- An intermediate gear in a small servo: driven low down, it must drive high up, above the motor's housing.
- Datum: gear deck z = 0, this gear's axis.
- Pin: 1.5 mm, hardened, standing in a 4 mm tower that ends at z 4.55. A fixed 3.6 mm boss faces the gear at z 11.1.
- Round hood below: 6.4 across, up to z 3.0.
- Driver, 9.0 mm away: module 0.3, 11 teeth, 25°, shift +0.35, z 0.7 to 3.15; its own wheel lies below z 0.7. Backlash 0.05.
- Driven wheel, 9.0 mm away on the same side: module 0.4, 35 teeth, 25°, shift −0.3, z 7.9 to 11.0. Backlash 0.04.
- The driven gear's lower part has a radius of 3.75, z 3.2 to 7.9.
- Ratios 49:11 in, 3.5:1 out.
- 66 mN·m at stall, 570 rpm, greased, about 60 °C.
- Yearly need: 60,000.

Hood and tower occupy the middle of this gear, so it is built as a hollow drum over them. The 49-tooth wheel surrounds the drum's foot, and a hub lifts the ten-tooth pinion to its level.

The drum is 9.4 mm across at its foot. That leaves about 0.6 mm to the driven gear's lower part and, with 1.2 mm walls, 0.3 mm round the hood.

The bore starts at the drum's ceiling, z 4.6, and runs 6.4 mm to the top. The wheel hangs below it, so this length is what limits its tilt. The diameter is 1.54 mm, for 0.04 mm of play.

The pinion carries 66 mN·m/1.81 mm = 36 N, so the material is glass-filled nylon. It is moulded with both sets of teeth and the bore's pin in one half; the other half cores the drum. Fillets ease the drum's corners and the hub's foot. Three gates lie in dimples under the wheel.

CAD program (FreeCAD, mm):

```python
"""Second gear."""

import math
import FreeCAD as App
import Part
from FreeCAD import Vector

DRAFT = 0.6
LEAD_IN = 0.3
TIP_BEVEL = 0.2
INSIDE_R = 0.4
STAGE_2 = (0.3, 11, 49, 0.35, -0.35, 25, 0.05)  # module, teeth of pinion and wheel, their profile shifts, pressure angle, backlash; this gear has the wheel
STAGE_3 = (0.4, 10, 35, 0.3, -0.3, 25, 0.04)
PINION_ADDENDUM = 0.9  # in modules: shortened, so that the shifted teeth keep their tip lands
WHEEL_2 = (1.2, 2.8)
WHEEL_3 = (7.9, 11.0)
WHEEL_4 = (3.2, 7.5)
GEAR_BORE = 1.54
DRUM_D, DRUM_TOP, HUB_D, GEAR_WEB = 9.4, 5.8, 5.2, 1.2
DIMPLE_D, DIMPLE_DEPTH, GATES = 1.6, 0.15, 3  # the pin gates' stubs lie in dimples, off the running faces
GATE_2_R = 4.8
EDGE_R = 0.3


def lean(height):
    """How far a drafted wall leans over this height."""
    return height * math.tan(math.radians(DRAFT))


def edges_at(shape, z):
    """The edges that lie flat at height z."""
    return [e for e in shape.Edges if e.BoundBox.ZMin > z - 0.01 and e.BoundBox.ZMax < z + 0.01]


def toothed(module, teeth, shift, pressure_angle, backlash, addendum, phase, z):
    """An involute spur gear's outline at height z, with a tooth's middle at the angle phase."""
    alpha = math.radians(pressure_angle)
    pitch_r = module * teeth / 2
    base_r, tip_r, root_r = pitch_r * math.cos(alpha), pitch_r + module * (addendum + shift), pitch_r - module * (1.25 - shift)
    foot_r = root_r + module / 3  # where the round root meets the flank
    start_r = max(base_r, foot_r)
    half_at_base = (math.pi / 2 + 2 * shift * math.tan(alpha) - backlash / (2 * module)) / teeth + math.tan(alpha) - alpha

    def half(r):
        roll = math.acos(min(base_r / r, 1))
        return math.degrees(half_at_base - math.tan(roll) + roll)

    def at(r, angle):
        a = math.radians(angle)
        return Vector(r * math.cos(a), r * math.sin(a), z)

    def flank(middle, side):
        curve = Part.BSplineCurve()
        curve.interpolate([at(r, middle + side * half(r)) for r in radii])
        return curve.toShape()

    radii, step, edges = [start_r + (tip_r - start_r) * f for f in (0, 0.1, 0.3, 0.6, 1)], 360 / teeth, []
    foot, tip = half(start_r), half(tip_r)
    for middle in (phase + k * step for k in range(teeth)):
        if foot_r < start_r:
            edges.append(Part.LineSegment(at(foot_r, middle - foot), at(start_r, middle - foot)).toShape())
        edges.append(flank(middle, -1))
        edges.append(Part.Arc(*(at(tip_r, middle + a) for a in (-tip, 0, tip))).toShape())
        edges.append(flank(middle, 1))
        if foot_r < start_r:
            edges.append(Part.LineSegment(at(start_r, middle + foot), at(foot_r, middle + foot)).toShape())
        edges.append(Part.Arc(at(foot_r, middle + foot), at(root_r, middle + step / 2), at(foot_r, middle + step - foot)).toShape())
    return Part.Face(Part.Wire(edges))


def pinion(stage, z, facing=0):
    """A stage's pinion, with a tooth toward its wheel."""
    module, teeth, _, shift, _, pressure_angle, backlash = stage
    return toothed(module, teeth, shift, pressure_angle, backlash, PINION_ADDENDUM, facing, z)


def wheel(stage, z, facing=180):
    """A stage's wheel, with a gap toward its pinion."""
    module, _, teeth, _, shift, pressure_angle, backlash = stage
    return toothed(module, teeth, shift, pressure_angle, backlash, 1, facing + 180 / teeth, z)


def round_seat(d, depth, lead_in=LEAD_IN):
    """A plain bore that bears all round, open below at z = 0."""
    seat = Part.makeCylinder(d / 2, depth)
    return seat.fuse(Part.makeCone(d / 2 + lead_in, d / 2, lead_in)).removeSplitter()


def gate_dimples(radius, z):
    """A ring of dimples in the face at height z."""
    dimples = []
    for k in range(GATES):
        a = 2 * math.pi * k / GATES
        base = Vector(radius * math.cos(a), radius * math.sin(a), z - DIMPLE_DEPTH)
        dimples.append(Part.makeCylinder(DIMPLE_D / 2, 2 * DIMPLE_DEPTH, base))
    return Part.makeCompound(dimples)


bottom, ceiling, hub_top, top = WHEEL_2[0], DRUM_TOP - GEAR_WEB, WHEEL_4[1], WHEEL_3[1]
gear = wheel(STAGE_2, bottom, facing=0).extrude(Vector(0, 0, WHEEL_2[1] - bottom))

# A low drum, hollow over the hood, and a hub lift the pinion to the top level; the bore runs from the drum's ceiling up
drum = Part.makeCone(DRUM_D / 2, DRUM_D / 2 - 2 * lean(DRUM_TOP - bottom), DRUM_TOP - bottom, Vector(0, 0, bottom))
gear = gear.fuse(drum).removeSplitter()
gear = gear.makeFillet(2 * EDGE_R, edges_at(gear, DRUM_TOP))

hub = Part.makeCone(HUB_D / 2 + 2 * lean(hub_top - DRUM_TOP), HUB_D / 2, hub_top - DRUM_TOP, Vector(0, 0, DRUM_TOP))
gear = gear.fuse(hub).removeSplitter()
gear = gear.makeFillet(INSIDE_R, [min(edges_at(gear, DRUM_TOP), key=lambda e: e.Curve.Radius)])

gear = gear.fuse(pinion(STAGE_3, hub_top).extrude(Vector(0, 0, top - hub_top))).removeSplitter()

hollow_r = DRUM_D / 2 - GEAR_WEB
gear = gear.cut(Part.makeCone(hollow_r, hollow_r - 2 * lean(ceiling - bottom), ceiling - bottom, Vector(0, 0, bottom)))
gear = gear.makeFillet(INSIDE_R, edges_at(gear, ceiling))

gear = gear.cut(gate_dimples(GATE_2_R, bottom))
gear = gear.cut(round_seat(GEAR_BORE, top - ceiling).translated(Vector(0, 0, ceiling)))
gear = gear.makeChamfer(TIP_BEVEL, [e for e in edges_at(gear, top) if e.isClosed()])

result = gear
Part.show(result)
```
